Three planets drive this toothed ring, and it turns the output hub of a robot arm's heavily loaded joint.
- Datum: the joint's axis; z toward the output.
- Planets: steel, 20 teeth, module 0.8, 20°, shift +0.5, tip radius 9.1, orbit 13.5 mm, ending at z = 19. The ring needs 54 teeth.
- Behind it a fixed ring ends at z = 8.6.
- Hub: a Ø46.05 seat from z = 19.8 to 26.2, with four radial Ø2.5 pins at z = 22, at 45° and every 90° on.
- In front, a bearing's standing outer ring starts at z = 27.
- It turns in a Ø53 chamber.
- A magnet strip 4 × 1 mm runs half round it at z = 22.5 and passes a switch at radius 27.1.
- 14 N m, reversing. Thirty a year.

Steel planets press on each mesh with 14 / (3 × 0.0216) = 216 N, so the ring is 7075, anodised. It is turned from bar.

Thirty rings a year don't pay for a broach of their own, so the teeth are cut by wire erosion before anodising, and the wire must pass right through. The ring is therefore open at both ends. Its teeth run from z = 9.4 to 19.8; beyond them a Ø46 skirt, just wider than the Ø45.6 roots, stays clear of the wire. The same skirt is the seat on the hub, pressed with 0.05 mm.

The press fit alone is not trusted with reversing torque. The four pins can carry all of it, 14 / (4 × 0.023) = 152 N each, which is 31 MPa in shear.

The outside is Ø50. A groove 0.5 mm deep locates the magnet strip, which then stands 0.5 mm proud and still clears the chamber by 1 mm. Gaps of 0.8 mm separate the ring from its neighbours at both ends.

The model, in FreeCAD:

```python
"""Slow output ring."""

import math

import FreeCAD as App
import Part
from FreeCAD import Vector

PUSH = 0.2
METAL_PRESS = 0.02
HOME_Z = 22.5
HOME_STRIP = (4, 1)
PRESSURE_ANGLE = 20
PLANETS = 3
ORBIT = 13.5
CUT_THIN = 0.04


class SLOW:
    module = 0.8
    planet = 20
    fixed = 51
    shift = 0.5
    planet_tip = 9.1
    output_tip = 21.1
    ring_thin = CUT_THIN


OUTPUT_D = 50
OUTPUT_BACK = 9.4
TEETH_END = 19.8
OUTPUT_FRONT = 26.2
STRIP_SEAT = OUTPUT_D - HOME_STRIP[1]
SKIRT_BORE, HUB_CAVITY, RING_PIN, RING_PIN_Z, RING_PIN_WAYS = 46, 36.8, (2.5, 6), 22, (45, 135, 225, 315)


def turned(*profile):
    """A profile of (radius, z) revolved about z."""
    points = [Vector(r, 0, z) for r, z in profile]
    section = Part.Face(Part.makePolygon(points + points[:1]))
    return section.revolve(Vector(0, 0, 0), Vector(0, 0, 1), 360)


def involute(angle):
    return math.tan(angle) - angle


def gear_outline(module, teeth, shift, thin, inner, outer, angle=PRESSURE_ANGLE):
    """Involute teeth between two radii, one of them on +x."""
    pitch, angle = module * teeth / 2, math.radians(angle)
    base, thickness = pitch * math.cos(angle), module * (math.pi / 2 + 2 * shift * math.tan(angle)) - thin

    def half(r):
        return thickness / 2 / pitch + involute(angle) - involute(math.acos(base / r))

    def at(r, a):
        return Vector(r * math.cos(a), r * math.sin(a), 0)

    step = 2 * math.pi / teeth
    flank = (inner, (inner + outer) / 2, outer)
    edges = []
    for a in (k * step for k in range(teeth)):
        rising = [at(r, a - half(r)) for r in flank]
        falling = [at(r, a + half(r)) for r in reversed(flank)]
        edges += [
            Part.Arc(*rising).toShape(),
            Part.LineSegment(rising[-1], falling[0]).toShape(),
            Part.Arc(*falling).toShape(),
            Part.LineSegment(falling[-1], at(inner, a + step - half(inner))).toShape(),
        ]
    return Part.Face(Part.Wire(edges))


def mesh_shift(gears, teeth):
    """The profile shift that a mesh needs at the planets' orbit; teeth: the two wheels' sum, or with a ring their difference."""
    angle = math.radians(PRESSURE_ANGLE)
    working = math.acos(gears.module * teeth / 2 * math.cos(angle) / ORBIT)
    return (involute(working) - involute(angle)) * teeth / 2 / math.tan(angle)


def ring_room(gears):
    """The room inside the output ring, with a gap on +x."""
    teeth = gears.fixed + PLANETS
    shift, root = mesh_shift(gears, teeth - gears.planet) + gears.shift, ORBIT + gears.planet_tip + gears.module / 4
    return gear_outline(gears.module, teeth, shift, -gears.ring_thin, gears.output_tip, root)


def output_rim():
    """The outside of an output ring from back to front, with the groove of the home strip."""
    r, floor, half = OUTPUT_D / 2, STRIP_SEAT / 2, (HOME_STRIP[0] + PUSH) / 2
    return [(r, OUTPUT_BACK), (r, HOME_Z - half), (floor, HOME_Z - half), (floor, HOME_Z + half), (r, HOME_Z + half), (r, OUTPUT_FRONT - 0.4), (r - 0.4, OUTPUT_FRONT)]


def ring_pin_holes():
    start = HUB_CAVITY / 2 - 1
    holes = []
    for angle in RING_PIN_WAYS:
        way = Vector(math.cos(math.radians(angle)), math.sin(math.radians(angle)), 0)
        holes.append(Part.makeCylinder((RING_PIN[0] - METAL_PRESS) / 2, OUTPUT_D - start, way * start + Vector(0, 0, RING_PIN_Z), way))
    return holes


skirt = SKIRT_BORE / 2
ring = turned((SLOW.output_tip - 1, OUTPUT_BACK), *output_rim(), (skirt + 0.4, OUTPUT_FRONT), (skirt, OUTPUT_FRONT - 0.4), (skirt, TEETH_END), (SLOW.output_tip - 1, TEETH_END))

room = ring_room(SLOW).extrude(Vector(0, 0, TEETH_END - OUTPUT_BACK + 2))
room.translate(Vector(0, 0, OUTPUT_BACK - 1))
ring = ring.cut(room)

for hole in ring_pin_holes():
    ring = ring.cut(hole)

result = ring
Part.show(result)
```
